On a suspension test rig, this bracket holds the lower eye of a spring and damper unit on a flat aluminium plate. The eye is up to 35 mm wide, has an outer radius of up to 20 mm, and swings on a 10 mm pin parallel to the plate. The unit pushes and pulls upright, with 2,070 N at most. The plate is 15 mm thick and has two 9 mm holes, 52 mm apart along the pin's direction and reached from below. Students change the units often, indoors. Four brackets a year are needed.

Four pieces justify no tooling, so each is milled from 6061 as one solid fork, 70 mm wide, 58 high and 26 thick. The outline is cut with the block lying down.

The 36 mm gap gives the eye 1 mm of side play. The pin sits 40 mm above the plate and the gap's floor at 16 mm, so a 20 mm eye swings 4 mm clear of it. The floor's corners have a 5.5 mm radius, which suits an ordinary cutter. They narrow the gap to 35.6 mm at the underside of a 20 mm eye, so one that is 35 mm wide and sharp-edged has only 0.6 mm of side play there, which is still enough to swing freely.

Each ear is 17 mm thick. Half the load on its pin hole gives 1,035 N / (10 × 17 mm²) = 6 MPa. The ears are also thick enough to hold the M8 threads from below, 18 mm deep, and the drilled holes end about 12 mm under the pin hole. The top edges are bevelled by 5 mm.

The part in OpenSCAD (millimetres):

```openscad
// Clevis.

$fn = 96;
eps = 0.01;

PITCH = 1.25;  // M8

CLEVIS_T = 26;
CLEVIS_W = 70;
CLEVIS_H = 58;
CLEVIS_GAP = 36;
CLEVIS_FLOOR = 16;
// takes the lower eye of a spring and damper unit
CLEVIS_PIN = 10;
CLEVIS_PIN_Z = 40;
CLEVIS_BEVEL = 5;
CLEVIS_SCREWS = [[0, 26], [0, -26]];

CLEVIS_TAP = 18;
CLEVIS_ROOT_R = 5;
CLEVIS_FACE = [
    [-CLEVIS_W / 2, 0],
    [CLEVIS_W / 2, 0],
    [CLEVIS_W / 2, CLEVIS_H],
    [CLEVIS_GAP / 2, CLEVIS_H],
    [CLEVIS_GAP / 2, CLEVIS_FLOOR],
    [-CLEVIS_GAP / 2, CLEVIS_FLOOR],
    [-CLEVIS_GAP / 2, CLEVIS_H],
    [-CLEVIS_W / 2, CLEVIS_H]
];

function point_of(d) = d / 2 * tan(20);

function core_of(size) = round((size - PITCH + 0.001) * 10) / 10;

function core_depth(depth) = depth + 3 * PITCH;

// A blind thread, drilled three pitches deeper.
module tapped(size, depth) {
    core = core_of(size);
    deep = core_depth(depth);
    rotate_extrude()
        polygon([
            [0, eps],
            [size / 2, eps],
            [size / 2, -depth],
            [core / 2, -depth],
            [core / 2, -deep],
            [0, -deep - point_of(core)]
        ]);
}

// The fork seen along x, with rounded roots.
module face() {
    r = CLEVIS_ROOT_R + 0.5;
    offset(r = -r)
        offset(delta = r)
            polygon(CLEVIS_FACE);
}

// The thickness seen along y, bevelled at the top.
module side() {
    top = CLEVIS_T / 2 - CLEVIS_BEVEL - eps;
    polygon([
        [-CLEVIS_T / 2, -eps],
        [CLEVIS_T / 2, -eps],
        [CLEVIS_T / 2, CLEVIS_H - CLEVIS_BEVEL],
        [top, CLEVIS_H + eps],
        [-top, CLEVIS_H + eps],
        [-CLEVIS_T / 2, CLEVIS_H - CLEVIS_BEVEL]
    ]);
}

difference() {
    intersection() {
        rotate([90, 0, 90])
            linear_extrude(CLEVIS_T + 2 * eps, center = true)
                face();
        rotate([90, 0, 0])
            linear_extrude(CLEVIS_W + 2 * eps, center = true)
                side();
    }

    translate([0, 0, CLEVIS_PIN_Z])
        rotate([90, 0, 0])
            cylinder(d = CLEVIS_PIN, h = CLEVIS_W + 2, center = true);

    for (p = CLEVIS_SCREWS)
        translate([p[0], p[1], 0])
            rotate([180, 0, 0])
                tapped(8, CLEVIS_TAP);
}
```
